We need a carrier for a wheelchair's electronics, under the seat. Datum: deck surface, rear face of the carrier, chair's middle; x to the rider's left, y forward, z up.

- Deck: four 4.8 mm screws at x ±82.5, y 61 and 131.
- Computer, 130 × 74, standing on the deck side at y 109, on four M4 screws from below, 100 × 56 apart. The deck has 10 mm holes for their heads.
- Facing forward, upright: two boards 94 × 90 at x ±53, z 118; one 150 × 76 at x 25, z 214; contactor at x −82, z 214; fuse block at x −90, z 40. The boards stand on M3 clinch standoffs, 84 × 80 and 140 × 66 apart; contactor and fuse block take two M4 screws each, at x +14, z +14 and x −14, z −14 from their middles.
- Facing rearward: 23 mm sockets at x ±19, z 54 and x ±50, z 30; a 16 mm horn at x −89, z 176.
- Cable grommets: 28 mm at x 0, z 22; 20 mm through the deck at x ±45, y 21.
- A plastic cover slides on from the front. Inside it is 244 wide, 262 high at the rear, and reaches to y 161. It has 4.5 mm holes at y 11, z 93 and 243 in its sides, and at x ±82.5, z 22 in front.

A rider's leg may push the top, 250 mm up, with 250 N. Make 60 a year.

An upright wall and a floor can be one sheet, so I cut and bend 2 mm 5052, which folds without cracking.

The leg's push is the hard case. 250 N × 250 mm = 62 N m at the bend between floor and wall, where the sheet is 224 mm wide: 62,500 / 149 mm³ = 420 MPa. The alloy yields at about 190, so the wall can't stand alone. The cover has to brace it.

For that, the upper wall has an 18 mm flange on each side, 243.2 mm over both, which slips inside the cover and takes its four side screws. At the front the floor turns up in a toe 200 mm wide and 30 mm high, for the two front screws. The push then becomes a couple over 161 mm, about 390 N at the toe.

All openings for boards, units, sockets and cables are cut in the flat.

The part in CadQuery (millimetres):

```python
"""Electronics chassis.

x runs to the rider's left, y to the rear, z up; the origin lies on the floor under the rear axle.
The brief's datum is at y = -254, z = 122, and its y runs the other way.
"""

import cadquery as cq

SIDES = (1, -1)
CLEAR = {3: 3.4, 4: 4.5, 5: 5.5, 6: 6.6, 8: 9.0}  # ISO 273 medium
PILOT = {2.9: 2.3, 3.5: 2.8, 4.2: 3.3, 4.8: 3.8}  # for tapping screws
WALL = 3
PLATE_IN, PLATE_T = 62, 8  # the two side plates of the rear frame
PLATE_OUT = PLATE_IN + PLATE_T
RAIL_W = 25
RAIL_X = PLATE_OUT + RAIL_W / 2
DECK_TOP = 122
DECK_SCREWS = (-315, -385)
DECK_LEADS, DECK_LEAD_D = [(45, -275), (-45, -275)], 20
BOX_HALF = 125
BOX_FRONT = -418
BOX_REAR = -254
SHEET_T = 2
CHASSIS_HALF, CHASSIS_FLOOR, CHASSIS_FRONT, CHASSIS_TOP, CHASSIS_FLANGE, FLANGE_FROM = 121.6, 112, -402, 382, 18, 195
BOX_SCREWS = [(BOX_REAR - 11, z) for z in (215, 365)]
TOE_HALF, TOE_FRONT, TOE_TOP = 100, BOX_FRONT + WALL, DECK_TOP + 30  # the floor's upturned front edge
TOE_SCREWS = [(side * RAIL_X, TOE_TOP - 8) for side in SIDES]  # they tie the cover's foot down, so that it braces the wall
DRIVER_HOLES = [(x, y) for x in (-42, 42) for y in (-40, 40)]
DRIVERS_AT = [(53, 240), (-53, 240)]
SAFETY_HOLES = [(x, y) for x in (-70, 70) for y in (-33, 33)]
SAFETY_AT = (25, 336)
CONTACTOR_AT, FUSE_AT, UNIT_HOLES = (-82, 336), (-90, 162), [(14, 14), (-14, -14)]
COMPUTER_Y = -363
COMPUTER_HOLES = [(x, y) for x in (-50, 50) for y in (-28, 28)]
HORN_AT = (-89, 298)
WALL_LEAD, WALL_LEAD_D = (0, 144), 28
DRIVE_SOCKET = (19, 176)
HARNESS_SOCKET = (50, 152)
SOCKET_D = 23
BUTTON_D = 16

STANDOFFS = [(x + dx, z + dz) for (x, z), holes in ((DRIVERS_AT[0], DRIVER_HOLES), (DRIVERS_AT[1], DRIVER_HOLES), (SAFETY_AT, SAFETY_HOLES)) for dx, dz in holes]
CHASSIS_FLOOR_HOLES = ([(CLEAR[5], side * RAIL_X, y) for side in SIDES for y in DECK_SCREWS] + [(DECK_LEAD_D, *at) for at in DECK_LEADS]
                       + [(CLEAR[4], x, COMPUTER_Y + y) for x, y in COMPUTER_HOLES])
CHASSIS_WALL_HOLES = ([(4.2, *at) for at in STANDOFFS] + [(WALL_LEAD_D, *WALL_LEAD), (BUTTON_D + 0.2, *HORN_AT)]
                      + [(SOCKET_D + 0.2, side * x, z) for x, z in (DRIVE_SOCKET, HARNESS_SOCKET) for side in SIDES]
                      + [(CLEAR[4], x + dx, z + dz) for x, z in (CONTACTOR_AT, FUSE_AT) for dx, dz in UNIT_HOLES])


def bent_sheet(end, top, half, way):
    """A sheet that runs along the floor from CHASSIS_FRONT and turns up at its end; way is the sign of its run along y."""
    t = SHEET_T
    return (
        cq.Workplane("YZ")
        .moveTo(CHASSIS_FRONT, DECK_TOP)
        .lineTo(end - way * 2 * t, DECK_TOP)
        .tangentArcPoint((way * 2 * t, 2 * t))
        .lineTo(end, top)
        .lineTo(end - way * t, top)
        .lineTo(end - way * t, DECK_TOP + 2 * t)
        .tangentArcPoint((-way * t, -t))
        .lineTo(CHASSIS_FRONT, DECK_TOP + t)
        .close()
        .extrude(half, both=True)
    )


def make_electronics_chassis():
    chassis = bent_sheet(BOX_REAR, CHASSIS_TOP, CHASSIS_FLOOR, 1)

    # the toe, behind the cover's foot
    chassis = chassis.union(bent_sheet(TOE_FRONT, TOE_TOP, TOE_HALF, -1))
    chassis = chassis.cut(
        cq.Workplane("XZ", origin=(0, TOE_FRONT + SHEET_T, 0))
        .pushPoints(TOE_SCREWS)
        .circle(PILOT[4.2] / 2)
        .extrude(SHEET_T)
    )

    # the wall's upper part, with a flange on each side
    t = SHEET_T
    flanges = (
        cq.Workplane("XY", origin=(0, 0, FLANGE_FROM))
        .moveTo(-CHASSIS_HALF, BOX_REAR - CHASSIS_FLANGE)
        .lineTo(-CHASSIS_HALF, BOX_REAR - 2 * t)
        .tangentArcPoint((2 * t, 2 * t))
        .lineTo(CHASSIS_HALF - 2 * t, BOX_REAR)
        .tangentArcPoint((2 * t, -2 * t))
        .lineTo(CHASSIS_HALF, BOX_REAR - CHASSIS_FLANGE)
        .lineTo(CHASSIS_HALF - t, BOX_REAR - CHASSIS_FLANGE)
        .lineTo(CHASSIS_HALF - t, BOX_REAR - 2 * t)
        .tangentArcPoint((-t, t))
        .lineTo(-CHASSIS_HALF + 2 * t, BOX_REAR - t)
        .tangentArcPoint((-t, -t))
        .lineTo(-CHASSIS_HALF + t, BOX_REAR - CHASSIS_FLANGE)
        .close()
        .extrude(CHASSIS_TOP - FLANGE_FROM)
    )
    chassis = chassis.union(flanges)
    chassis = chassis.cut(
        cq.Workplane("YZ", origin=(-BOX_HALF, 0, 0))
        .pushPoints(BOX_SCREWS)
        .circle(PILOT[4.2] / 2)
        .extrude(2 * BOX_HALF)
    )

    for d, x, y in CHASSIS_FLOOR_HOLES:
        chassis = chassis.cut(cq.Workplane("XY", origin=(x, y, DECK_TOP)).circle(d / 2).extrude(SHEET_T))
    for d, x, z in CHASSIS_WALL_HOLES:
        chassis = chassis.cut(cq.Workplane("XZ", origin=(x, BOX_REAR, z)).circle(d / 2).extrude(SHEET_T))
    return chassis


result = make_electronics_chassis()
```
